- Upper shell of a camera's prism finder; carries dials, meter board and eyepiece. 10,000 yearly.
- Datum: centre, front face, lowest plane (x, y, z, mm).
- Height limit 55; below 35 for y under 20.
- Frame: seam z 17, 72 wide, 1.5 walls, back y 57.7; screws (±32.3; 14.7, 44), z 15.5.
- Tail cover: seam z 18, 57.6 wide narrowing to 50.3 at y 123; screws (±22.5, 65), (±19.5, 105), z 33.
- Prism: 49 wide, rising from z 20 at y 10 to 38.2 at y 44.5. Back a 3 mm pad on its 30° face at (0, 66, 32).
- Dials at (±12.2, 87): 20.4 across, underside z 45.2, 7 mm hubs to z 43; turn ±90° left, ±20° right. Sprung 2 mm balls at y 80, seats z 41.
- Meter board: z 40, screws (±18, 73.5), (0, 93.5).
- Eyepiece: 19 x 15 barrel, z 17.5; hangs at (±20, 115.2), z 33.
- Left button: stop its notch edge at x -30.35, y 54 to 56, above z 11.3.
- Exclude light.

Nearly everything in the upper half hangs from this shell, so one polycarbonate moulding with 1.5 mm walls carries all the bosses. They point down and are drafted, so the core forms them in one pull.

The roof follows the prism: it climbs from a low nose to z 44 and clears the glass by about 0.8 mm at its peak. Only the dials need more height, so they get a raised platform at z 48.3. Its flanks lean in, which leaves the dials' outer edges free for the thumb.

Each dial sits in a 21 mm well with a 7.3 mm bearing, a 2.1 mm ball pocket and two end stops. Wells and pockets are part of the shell, so hub and ball stay in line.

A 1 mm lip enters the frame along its front and sides and round both rear corners, and a 0.8 mm half lap meets the tail cover; both break the straight path for light. A lip along the front and sides alone would leave the 7 mm of frame seam on each side of the tail with none behind it. On the left, the fin of the button's stop covers x -34 to -30.4; along the rest, any gap would let light straight in. So the lip runs on across the back at y 55.1 to 56.1, in to x ±28.7, where the opening for the tail begins. The wall above it is 2.6 mm thick at the seam to carry it, as at the front and sides. Ribs back the prism's pad. A post on a fin stops the left button.

CAD program (CadQuery, mm):

```python
"""Top cover."""

from math import cos, radians, sin, tan
import cadquery as cq

HALF, WALL, DRAFT, BOSS_DRAFT = 36, 1.5, 0.5, 1
SEAM_Z = 17
TOP_Z = 44
NOSE_Y, NOSE_Z, NOSE_R, BROW_Z, CREST_Y, EDGE_R = 1.4, 23.6, 2, 20, 53, 0.8
FACET, BACK_Y, BACK_LEAN = 15.5, 57.7, 7.5
TAIL_HALF, TAIL_TAPER, TAIL_DRAFT, TAIL_END, TAIL_R = 28.8, 3.2, 1.5, 123, 4
TAIL_SEAM_Z = 18
KNEE_Z = 31
TAIL_TOP_Y = 118.5
STAGE_HALF, STAGE_Y, STAGE_TOP_Y, STAGE_Z, STAGE_LEAN = 23, 55.5, 65, 48.3, 18
LIP, LAP = 1, 0.8  # light traps in the seams
PILOT = 1.35
BOSS = 3.6
LONG_BOSS = 4
COVER_SCREWS = [(s * 32.3, y) for y in (14.7, 44) for s in (-1, 1)]
TAIL_SCREWS = [(s * x, y) for x, y in ((22.5, 65), (19.5, 105)) for s in (-1, 1)]
METER_SCREWS = [(-18, 73.5), (18, 73.5), (0, 93.5)]
CELL_SCREWS = [(-20, 115.2), (20, 115.2)]
TOWER_Z = 33
STUB_Z = 15.5
LATCH_Y = 52.5
BUTTON_W = 7.6
BUTTON_Z = 6
BUTTON_H = 7
PLAY = 0.1
POST_X = (30.4, 31.9)
POST_Z = 11.5
STEM_W = 3
BUTTON_TOP = BUTTON_Z + BUTTON_H
SLIDER_TOP = BUTTON_TOP + 2 * PLAY
DIAL_X = 12.2
DIAL_Y = 87
DIAL_D = 20.4
DIAL_Z = 45.2
DIAL_H = 4
TICK_W = 0.5
TICK_DEEP = 0.2
EV_CLICKS, EV_STEP, MODE_CLICKS, MODE_STEP = 13, 15, 3, 20  # 3 EV each way in halves; average, auto, spot
HUB_D = 7
HUB_Z = 43
CLICK_R = 7
BALL_D = 2
POCKET_Z = 41
BEARING_D = 9.4
BEARING_Z = 46.4
LUG_W = 1.6
RING_W = 1.2
DIALS = [(-DIAL_X, EV_CLICKS, EV_STEP), (DIAL_X, MODE_CLICKS, MODE_STEP)]
LAND_Z = 40
EYE_Z = 17.5
RIDGE_AT = (94.5, 35)
RIDGE_ANGLE = -10
HIP_Y = 76.5
HIP_ANGLE = 30
LENS_W = 16
LENS_H = 12
LENS_R = 1.5
HIP_Z = RIDGE_AT[1] + (HIP_Y - RIDGE_AT[0]) * tan(radians(RIDGE_ANGLE))
PAD_W = 5
PAD_L = 12
PAD_T = 3
BUFFER_SQUEEZE = 0.35
RIB_T = 1
HIP = cq.Plane(
    (0, HIP_Y - 12 * cos(radians(HIP_ANGLE)), HIP_Z - 12 * sin(radians(HIP_ANGLE))),
    (1, 0, 0),
    (0, -sin(radians(HIP_ANGLE)), cos(radians(HIP_ANGLE))),
)


def slope(angle):
    return tan(radians(angle))


def level(z):
    return cq.Workplane("XY", origin=(0, 0, z))


def beyond(plane, offset=0):
    """The space on the normal's side of a plane."""
    return cq.Workplane(plane).workplane(offset=offset).rect(400, 400).extrude(200)


def span(x0, x1, y0, y1, z):
    return cq.Workplane("XY", origin=((x0 + x1) / 2, (y0 + y1) / 2, z)).rect(abs(x1 - x0), abs(y1 - y0))


def rib(x0, x1, y0, y1, z, height):
    """A block that widens upwards by the draft."""
    grow = 2 * height * slope(DRAFT)
    return (
        span(x0, x1, y0, y1, z)
        .workplane(offset=height)
        .rect(abs(x1 - x0) + grow, abs(y1 - y0) + grow)
        .loft(ruled=True)
    )


def cones(places, d, z, height, draft):
    """Round columns of diameter d at z, which narrow upwards by the draft."""
    cone = cq.Solid.makeCone(d / 2, d / 2 - height * slope(draft), height)
    return level(z).pushPoints(places).eachpoint(cone, True)


def back(inset=0):
    """The space behind the leaning rear face of the wide front body."""
    lean = radians(BACK_LEAN)
    return beyond(cq.Plane((0, BACK_Y, SEAM_Z), (1, 0, 0), (0, cos(lean), sin(lean))), -inset)


def side_view(inset):
    """Nose, slope, top and tail end, inset from the outside."""
    brow = ((BROW_Z - SEAM_Z) * slope(TAIL_DRAFT), BROW_Z)
    knee = (TAIL_END - (KNEE_Z - TAIL_SEAM_Z) * slope(TAIL_DRAFT), KNEE_Z)
    view = cq.Workplane("YZ").polyline([
        (-SEAM_Z * slope(TAIL_DRAFT), 0), (TAIL_END + TAIL_SEAM_Z * slope(TAIL_DRAFT), 0),
        knee, (TAIL_TOP_Y, TOP_Z), (CREST_Y, TOP_Z), (NOSE_Y, NOSE_Z), brow,
    ]).close()
    if inset:
        return view.offset2D(-inset, "intersection").extrude(HALF + 1, both=True)
    body = view.extrude(HALF + 1, both=True)
    for at, r in (((NOSE_Y, NOSE_Z), NOSE_R), ((CREST_Y, TOP_Z), NOSE_R), (brow, 16), (knee, 20)):
        body = body.edges(cq.selectors.NearestToPointSelector((0, *at))).fillet(r)
    return body


def tail_plan(inset, z):
    half = lambda y: TAIL_HALF - inset - (y - BACK_Y) * slope(TAIL_TAPER)
    front, end = CREST_Y - 5, TAIL_END - inset
    return level(z).polyline([(-half(front), front), (half(front), front), (half(end), end), (-half(end), end)]).close()


def hood(inset=0):
    """The wide front body above the seam."""
    foot = HALF - inset / cos(radians(FACET))
    top = foot - (TOP_Z + 1 - SEAM_Z) * slope(FACET)
    body = (
        cq.Workplane("XZ", origin=(0, -1, 0))
        .polyline([(-foot, SEAM_Z), (foot, SEAM_Z), (top, TOP_Z + 1), (-top, TOP_Z + 1)])
        .close()
        .extrude(-(BACK_Y + 2))
        .intersect(side_view(inset))
    )
    if not inset:
        body = (
            body.faces().filter(lambda f: abs(f.normalAt().x) > 0.9)
            .edges().filter(lambda e: SEAM_Z + 1 < e.Center().z and e.Center().y < BACK_Y)
            .fillet(EDGE_R)
        )
    return body.cut(back(inset))


def tail_top(inset=0):
    body = (
        tail_plan(inset, TAIL_SEAM_Z)
        .extrude(TOP_Z, taper=TAIL_DRAFT)
        .intersect(side_view(inset))
        .edges()
        .filter(lambda e: e.Center().y > TAIL_TOP_Y - 3 and abs(e.Center().x) > 20
                and abs(e.startPoint().z - e.endPoint().z) > 0.1)
        .fillet(TAIL_R - inset)
    )
    if not inset:
        body = (
            body.intersect(back())
            .faces(">Z").edges().filter(lambda e: e.Center().y > BACK_Y)
            .fillet(EDGE_R * 1.5)
        )
    return body


def stage(inset=0):
    """The raised platform of the dials, which follows them round at the rear."""
    half = STAGE_HALF - inset + WALL * slope(STAGE_LEAN)
    r = half - DIAL_X
    ramp = cq.Plane((0, STAGE_Y, TOP_Z), (1, 0, 0), (0, TOP_Z - STAGE_Z, STAGE_TOP_Y - STAGE_Y))
    body = (
        level(TOP_Z - WALL)
        .moveTo(-half, CREST_Y - 2)
        .lineTo(half, CREST_Y - 2)
        .lineTo(half, DIAL_Y)
        .tangentArcPoint((-r, r))
        .lineTo(-DIAL_X, DIAL_Y + r)
        .tangentArcPoint((-r, -r))
        .close()
        .extrude(STAGE_Z - inset - TOP_Z + WALL, taper=STAGE_LEAN)
        .cut(beyond(ramp, -inset))
    )
    if not inset:
        body = (
            body.edges().filter(lambda e: e.Center().z > TOP_Z - 1 and e.Center().y < STAGE_TOP_Y + 1)
            .fillet(0.5)
            .intersect(beyond(cq.Plane((0, 0, TOP_Z - 0.5))))
        )
    return body


def eyepiece_port():
    """The opening that the two covers share."""
    grow = WALL + PLAY
    return (
        cq.Workplane("XZ", origin=(0, TAIL_END + 1, EYE_Z))
        .rect(LENS_W + 2 * grow, LENS_H + 2 * grow)
        .extrude(5)
        .edges("|Y")
        .fillet(LENS_R + grow)
    )


def buffer_seat(face, half, wall_z):
    """A cross rib and three short ribs, which reach from a cover's wall to the back of a pad on that face of the prism."""
    seat = face.toWorldCoords((0, 0, PAD_T - BUFFER_SQUEEZE))
    y, z, reach = seat.y, seat.z - 3, PAD_W / 2 * face.zDir.z
    ribs = rib(-half, half, y - RIB_T / 2, y + RIB_T / 2, z, wall_z - z)
    for x in (RIB_T - PAD_L / 2, 0, PAD_L / 2 - RIB_T):
        ribs = ribs.union(rib(x - RIB_T / 2, x + RIB_T / 2, y - reach, y + reach, z, wall_z - z))
    return ribs.intersect(beyond(face, PAD_T - BUFFER_SQUEEZE))


centres = [(x, DIAL_Y) for x, _, _ in DIALS]
balls = [(x, DIAL_Y - CLICK_R) for x, _, _ in DIALS]
floor, lip, post_y = DIAL_Z - 2 * PLAY, HALF - WALL - PLAY, (LATCH_Y + STEM_W / 2 + 0.3, LATCH_Y + BUTTON_W / 2)
rear = BACK_Y - WALL - PLAY  # the lip's outside across the back
mid_wall = (
    hood(0.5)
    .union(tail_top(0.5))
    .union(stage(0.5))
    .union(cq.Workplane("XY").box(2 * HALF, 2 * BACK_Y, 2 * SEAM_Z))
)

inside_lip = span(LIP - lip, lip - LIP, HALF - lip + LIP, rear - LIP, SEAM_Z).extrude(TOP_Z, taper=BOSS_DRAFT)
cover = (
    hood().union(tail_top()).union(stage())
    .cut(hood(WALL).intersect(inside_lip))
    .cut(tail_top(WALL))
    .cut(stage(WALL))
    .cut(tail_plan(2 * PLAY, SEAM_Z).extrude(TAIL_SEAM_Z - SEAM_Z))
)

# Lip inside the frame, open only at the tail, and half lap over the tail cover
cover = cover.union(
    span(-lip, lip, HALF - lip, rear, SEAM_Z).extrude(-LIP)
    .cut(span(LIP - lip, lip - LIP, HALF - lip + LIP, rear - LIP, SEAM_Z).extrude(-LIP))
    .cut(tail_plan(2 * PLAY, SEAM_Z - LIP).extrude(LIP))
)
lap = (
    tail_plan(WALL / 2, TAIL_SEAM_Z)
    .extrude(LAP)
    .edges("|Z and >Y")
    .fillet(TAIL_R - WALL / 2)
    .cut(span(-HALF, HALF, 0, BACK_Y + 1, TAIL_SEAM_Z).extrude(LAP))
)
cover = cover.cut(lap).cut(eyepiece_port())

# Seat of the prism's upper buffer, and screw bosses
cover = cover.union(buffer_seat(HIP, PAD_L / 2, STAGE_Z).intersect(mid_wall))
for places, d, z, depth in (
    (COVER_SCREWS, LONG_BOSS, STUB_Z, 8.5),
    (TAIL_SCREWS + CELL_SCREWS, LONG_BOSS, TOWER_Z, 9),
    (METER_SCREWS, BOSS, LAND_Z, 6.5),
):
    cover = (
        cover.union(cones(places, d, z, STAGE_Z - z, -BOSS_DRAFT).intersect(mid_wall))
        .cut(cones(places, PILOT, z, depth, DRAFT))
    )

# Post that stops the lock button on its way out, and the fin that carries it
post = span(-POST_X[1], -POST_X[0], *post_y, POST_Z).extrude(WALL + 1).edges("<Z").chamfer(0.4)
fin = rib(0.4 - lip, -POST_X[0], *post_y, SLIDER_TOP + 0.3, TOP_Z - SLIDER_TOP)
cover = cover.union(post).union(fin.intersect(mid_wall))

# Dial wells
cover = (
    cover.union(cones(centres, DIAL_D + 2.8, HUB_Z + 0.4, DIAL_H, -BOSS_DRAFT).intersect(stage(0.5)))
    .cut(cones(centres, DIAL_D + 0.6, floor, DIAL_H, -BOSS_DRAFT))
)

# Bearings, ball pockets and end stops
cover = (
    cover.union(cones(centres, BEARING_D, HUB_Z, BEARING_Z - HUB_Z, DRAFT))
    .union(cones(balls, BALL_D + 2.2, POCKET_Z - 0.8, 3.5, -BOSS_DRAFT))
)
for x, clicks, step in DIALS:
    inside_ring = level(floor).center(x, DIAL_Y).circle(CLICK_R - RING_W / 2 - 0.3).extrude(BEARING_Z - floor)
    for s in (-1, 1):
        stop = (
            span(s * LUG_W / 2, s * (LUG_W / 2 + 2.5), HUB_D / 2 - 1, CLICK_R, floor)
            .extrude(BEARING_Z - floor)
            .rotate((0, 0, 0), (0, 0, 1), -s * (clicks - 1) / 2 * step)
            .translate((x, DIAL_Y, 0))
        )
        cover = cover.union(stop.intersect(inside_ring))
cover = (
    cover.cut(level(HUB_Z).pushPoints(centres).circle((HUB_D + 3 * PLAY) / 2).extrude(DIAL_H))
    .cut(level(POCKET_Z).pushPoints(balls).circle((BALL_D + PLAY) / 2).extrude(floor - POCKET_Z))
)

# Index between the dials
cover = cover.cut(span(-1.3, 1.3, DIAL_Y - TICK_W, DIAL_Y + TICK_W, STAGE_Z).extrude(-TICK_DEEP))

result = cover
```
